When a two-wheeled robot starts hard, or a finger presses its rear switch, it tips back about its axle. Something under the tail must catch it. Heights are from the floor, distances from the axle.
- The tail is a circuit board 1.6 mm thick, underside 4.3 mm high, with a 2.2 mm hole on the centre line 33 mm behind the axle. It ends at 39 mm.
- In normal running the part stays off the floor, also over steps of 0.5 mm.
- When it lands, sensors 87 mm ahead of the axle, normally 1.4 mm high, must be no more than 4.5 mm high.
- It then slides on painted panels under 3 N.
- Solder joints begin 9 mm to the side of the hole.
- Quantity: one a year.

The height of the sensors decides the gap. I leave 1.2 mm under the part, more than twice the 0.5 mm step. It lands on the rear of its flat sole, 36.5 mm behind the axle, and the sensors are then 1.4 + 87 × 1.2/36.5 = 4.3 mm high.

The shape is a plain disc, 10 mm across and 3.1 mm tall, which stays clear of the solder joints and 1 mm inside the board's edge. Its lower edge is rounded to 1.5 mm so that it slides over a joint instead of catching.

An M2 screw goes up through the middle. Its head sits in a 4.4 mm counterbore, 1.9 mm deep, so a 1.6 mm head stays 0.3 mm above the sole and never scratches the floor. The remaining 1.2 mm of flange carries only the clamping force. PA12 slides well and prints as a single piece.

CAD program (build123d, mm):

```python
"""Tail skid. Takes a hard start and the push on the main switch; its origin lies on the chassis."""

from build123d import *

TYRE_D = 45
AXLE_Z = TYRE_D / 2
MOTOR_H = 10
SEAT_Z = AXLE_Z - MOTOR_H / 2
BOARD_T = 1.6
M2_HOLE = 2.2
SPACER_L = 10
ENCODER_Z = SEAT_Z - BOARD_T
DECK_Z = ENCODER_Z - SPACER_L
CHASSIS_Z = DECK_Z - BOARD_T
TAIL_SKID_D = 10
TAIL_GAP = 1.2
TAIL_FLANGE = 1.2
TAIL_EDGE_R = 1.5
HANGING = (Align.CENTER, Align.CENTER, Align.MAX)

with BuildPart() as skid:
    Cylinder(TAIL_SKID_D / 2, CHASSIS_Z - TAIL_GAP, align=HANGING)
    fillet(skid.edges().sort_by(Axis.Z)[0], TAIL_EDGE_R)
    with Locations(Plane.XY.offset(TAIL_GAP - CHASSIS_Z).reverse()):
        CounterBoreHole(M2_HOLE / 2, M2_HOLE, CHASSIS_Z - TAIL_GAP - TAIL_FLANGE)

result = skid.part
```
